The barrel-shaped lid of a small chest needs a board to close each end. Heights are from the lid's flat rim, and widths from its middle.

The board covers the ends of a wooden shell and must be flush with it outside. The shell's flanks start 60 mm out at the rim and lean in by 7° for 14 mm. They then run into a curve of 58.7 mm radius, centred 6.7 mm up.

All shell pieces have tongues 3 mm long and 3 mm thick, flush with the shell's inside:

- Six staves, over the arc from 21° to 159°, with tongues from 52.7 to 55.7 mm radius.
- Two rails, whose inner faces run straight from 53 mm out at the rim to 49.2 mm out at 25.6 mm up. Their tongues lie 7.5 to 19.5 mm up that face, with 1.6 mm root radii.

The staves' width errors may add up to 1 mm. A full chest lifted by one end puts 13 N on the board. Routers cut from above. Indoor use; 100,000 a year.

Eight tongues meet this board, and their positions shift with the width of the staves. Separate mortises would fight those errors, so I cut one continuous groove up one rail, round the staves and down the other rail.

The groove is 3.2 mm wide, for 3 mm tongues with glue. It is 3.5 mm deep in 7 mm pine, which leaves half the board behind it. At each end it keeps its full width for 1 mm past the root radius of the rail's tongue, then closes in a half round, and it stops about 3.5 mm above the rim, so it stays hidden when the lid is open.

Round the curve, 2.9 mm of wood is left outside the groove. This is the thinnest place, and the glued-in tongues back it up.

The grain runs along the rim. The outer edge is rounded to 0.5 mm, except at the rim, which stays square to meet the base. The groove and the outline are both cut from above. The rounding is on the underside then, so the board is turned over for it.

CAD program (CadQuery, mm):

```python
"""Arch. Lies on its outer face."""

from math import atan2, cos, degrees, radians, sin
import cadquery as cq

WIDTH = 120
WALL = 7
EASE = 0.5
FLANK, FLANK_LEAN, STAVES, STAVE_T, SECTOR = 14, 7, 6, 6, 23
SIN, COS = sin(radians(FLANK_LEAN)), cos(radians(FLANK_LEAN))
DOME_R = (WIDTH / 2 - FLANK * SIN) / COS
DOME_Z, HOLLOW_R, RAIL_FOOT = FLANK * COS - DOME_R * SIN, DOME_R - STAVE_T, WIDTH / 2 - WALL
RAIL_ANGLE = 90 - STAVES * SECTOR / 2
RAIL_TOP = (HOLLOW_R * cos(radians(RAIL_ANGLE)), DOME_Z + HOLLOW_R * sin(radians(RAIL_ANGLE)))
RAIL_LEAN = degrees(atan2(RAIL_FOOT - RAIL_TOP[0], RAIL_TOP[1]))
TENON = 3
TENON_ROOT = 1.6
RAIL_TENON = (7.5, 19.5)
GLUE_GAP, MORTISE_DEPTH = 0.2, 3.5
GROOVE_SLACK = 1
RAIL = cq.Location((0, -RAIL_FOOT, 0), (1, 0, 0), 90 - RAIL_LEAN)


def groove_outline(half_width):
    """Round the middle of an arch's groove, which runs up one rail, along the staves and down the other rail."""
    foot = RAIL * cq.Location((0, RAIL_TENON[0] - TENON_ROOT - GROOVE_SLACK, TENON / 2))
    _, y, z = foot.toTuple()[0]
    r = HOLLOW_R + TENON / 2
    arc_x = r * cos(radians(RAIL_ANGLE))
    arc_y = DOME_Z + r * sin(radians(RAIL_ANGLE))
    return (
        cq.Workplane("XY", origin=(0, 0, WALL))
        .moveTo(-y, z)
        .lineTo(arc_x, arc_y)
        .threePointArc((0, DOME_Z + r), (-arc_x, arc_y))
        .lineTo(y, z)
        .wire()
        .offset2D(half_width)
    )


p = (
    cq.Workplane("XY")
    .moveTo(-WIDTH / 2, 0)
    .lineTo(WIDTH / 2, 0)
    .lineTo(WIDTH / 2 - FLANK * SIN, FLANK * COS)
    .threePointArc((0, DOME_Z + DOME_R), (-WIDTH / 2 + FLANK * SIN, FLANK * COS))
    .close()
    .extrude(WALL)
    .faces("<Z")
    .edges("not <Y")
    .fillet(EASE)
)
groove = groove_outline((TENON + GLUE_GAP) / 2).extrude(-MORTISE_DEPTH)

result = p.cut(groove)
```
